- When a solder joint melts, this part covers the live tab and changes a window's colour, once, without power.
- Datum: pivot axis at a wall's face; x off the wall, z up. Pivot post: 3 mm across, 6.2 long.
- Tab: 5 (y) x 8 (z), centred y = -12, z = 19, in the wall.
- A soldered metal strip, z = 14.5 to 23.5, climbs at 35° from the wall at y = -9 until its underside is at x = 1.7, then runs on toward +y. It holds the part back; released, it clears x = 1.6.
- Spring: 4 N toward -y at z = 9.8, x = 3.65, 4.6 across, end at y = -3.4.
- A stop allows 30°.
- Window: 9.4 x 2.3 at x = -1.2, y = 10.3, pane at z = 42.6. A fixed red roof lies below it, z = 37.7 to 38.9, out to x = 3.9. Free room ends at x = 6.6 beside the pivot, and narrows to 6.2 beside the pane.
- Arc and 138 °C solder nearby. 400,000 a year.

One moulding does both jobs, so the window can't disagree with the shield. I use PBT-GF30 V0, which stands the hot solder, in green for "connected".

The shield is 1.2 mm thick and runs 0.1 mm off the wall, so it passes under the released strip with 0.3 mm to spare. Its front edge is a wedge that rests against the strip's ramp. It is about 14 x 19 mm, and after 30° it overlaps the tab by at least 2.5 mm all round.

The spring's 39 N·mm pushes the strip with only 2 N along y, because the strip holds at nearly twice the spring's radius. The 35° ramp turns that into as much as 3.6 N square to its face, and 2.9 N of it lifts the strip off the wall.

The arm is cranked outward to x = 4.3 to 5.5, round the edge of the red roof. It carries an 11 mm wide flag, curved about the pivot at 41.5 to 42.6 mm, so it swings between roof and pane. The bore has about 0.2 mm of play a side, since a sticking pivot would defeat the trip.

The part in CadQuery (millimetres):

```python
"""Trip lever. The brief's datum, the pivot axis at the wall's face, lies at (1.2, 6.5, 23.5) here; the axes point the same way."""

from math import radians, tan
import cadquery as cq

DRAFT = 0.55
FIT = 0.1
PLAY = 0.2
PAD = 67.8
WEB = 1.2
HALF = 7.75
CARRIER_TOP = 62.4
LINE_Y = 14.5
BLADE_T = 1
TAB = (5, 8)
TAB_Y = -5.5
TAB_Z = 42.5
STRIP_T = 0.3
RAMP = 35
KNEE_Y = TAB_Y + TAB[0] / 2 + 0.5
RAMP_RUN = 1 / tan(radians(RAMP))
PIVOT_Y = 6.5
PIVOT_Z = 23.5
PIVOT_D = 3
HUB_D = 6
POST_X = 7.4
LEVER_X = WEB + FIT
LEVER_T = 1.2
LAND = 0.5
SHIELD_Z = (36, 55)
SHIELD_BACK = 12.4
SHIELD_Y = KNEE_Y + STRIP_T / 2 * tan(radians(RAMP / 2)) + (LEVER_X - WEB + LAND) * RAMP_RUN
FLAG_R, FLAG_T, FLAG_Y, FLAG_X = 42.6, 1.1, (14.9, 19.1), 5.5
CRANK_R = 37
CRANK_Y = 18.2
TRIP_SPRING = dict(wire=0.45, outer=4.6, active_coils=12, free_length=18, fitted_length=9.5)
SPRING_Z = 33.3
SEAT_Y = LINE_Y - BLADE_T / 2 - PLAY - WEB
SEAT_W = 5.6
CHEEKS = (1.5, 3)
PUSH_Y = SEAT_Y - TRIP_SPRING["fitted_length"]


def span(plane, x, u0, u1, v0, v1):
    """A rectangle on a plane at x, from edge to edge."""
    return (cq.Workplane(plane, origin=(x, 0, 0))
            .center((u0 + u1) / 2, (v0 + v1) / 2)
            .rect(abs(u1 - u0), abs(v1 - v0)))


def spring_seat(x, face, way, height):
    """A U that cups one end of the trip spring and opens along way."""
    outer = SEAT_W / 2 + WEB
    seat = span("YZ", x, face - way * WEB, face, SPRING_Z - outer, SPRING_Z + outer).extrude(height, taper=DRAFT)
    for side, cheek in zip((-1, 1), CHEEKS):
        seat = seat.union(
            span("YZ", x, face - way * WEB, face + way * cheek,
                 SPRING_Z + side * SEAT_W / 2, SPRING_Z + side * outer)
            .extrude(height, taper=DRAFT)
        )
    return seat


back, near = PIVOT_Y + HUB_D / 2 - PLAY, FLAG_Y[0]
face = LEVER_X + LEVER_T

# stem, shield and arm
pivot = cq.Workplane("YZ", origin=(LEVER_X, PIVOT_Y, PIVOT_Z))
lever = (
    cq.Workplane("YZ", origin=(LEVER_X, 0, 0))
    .polyline([(2 * PIVOT_Y - back, PIVOT_Z), (back, PIVOT_Z), (back, SHIELD_Z[0] + 2), (SHIELD_BACK, TAB_Z),
               (SHIELD_BACK, SHIELD_Z[1] - 4), (CRANK_Y, SHIELD_Z[1]), (CRANK_Y, CARRIER_TOP), (near, CARRIER_TOP),
               (near, SHIELD_Z[1] + 3), (back, SHIELD_Z[1]), (SHIELD_Y, SHIELD_Z[1]), (SHIELD_Y, SHIELD_Z[0])])
    .close()
    .extrude(LEVER_T)
    .intersect(pivot.circle(CRANK_R - LEVER_T / 2).extrude(LEVER_T))
    .union(pivot.circle(HUB_D / 2).extrude(LEVER_T))
)

# wedge edge
wedge = (
    cq.Workplane("XY", origin=(0, 0, PIVOT_Z))
    .polyline([(LEVER_X + LAND, SHIELD_Y), (LEVER_X + LEVER_T, SHIELD_Y),
               (LEVER_X + LEVER_T, SHIELD_Y + (LEVER_T - LAND) * RAMP_RUN)])
    .close()
    .extrude(FLAG_R)
)
lever = lever.cut(wedge)

# hub and spring seat
post = POST_X - LEVER_X - LEVER_T + 0.1
hub = cq.Workplane("YZ", origin=(face, PIVOT_Y, PIVOT_Z)).circle(HUB_D / 2).extrude(post, taper=DRAFT)
lever = lever.union(hub).union(spring_seat(face, PUSH_Y, 1, post))

# crank, riser and flag
for x, outer, length in ((LEVER_X, CRANK_R, FLAG_X - LEVER_X),
                         (FLAG_X, FLAG_R, LEVER_T)):
    ring = (
        cq.Workplane("YZ", origin=(x, PIVOT_Y, PIVOT_Z))
        .circle(outer)
        .circle(CRANK_R - LEVER_T)
        .extrude(length)
    )
    lever = lever.union(ring.intersect(span("YZ", x, near, CRANK_Y, SHIELD_Z[1], PAD).extrude(length)))

lean = 2 * FLAG_X * tan(radians(DRAFT))
flag = (
    cq.Workplane("XY", origin=(0, PIVOT_Y, PIVOT_Z))
    .polyline([(FLAG_X, FLAG_R - FLAG_T), (FLAG_X, FLAG_R),
               (-FLAG_X, FLAG_R - lean), (-FLAG_X, FLAG_R - FLAG_T + lean)])
    .close()
    .revolve(360, (0, 0, 0), (1, 0, 0))
    .intersect(span("ZY", FLAG_X, SHIELD_Z[1], PAD, near, FLAG_Y[1]).extrude(2 * FLAG_X, taper=DRAFT))
)
lever = lever.union(flag)

bore = (
    cq.Workplane("ZY", origin=(HALF, PIVOT_Y, PIVOT_Z))
    .circle(PIVOT_D / 2 + PLAY)
    .extrude(HALF, taper=DRAFT)
)
result = lever.cut(bore)
```
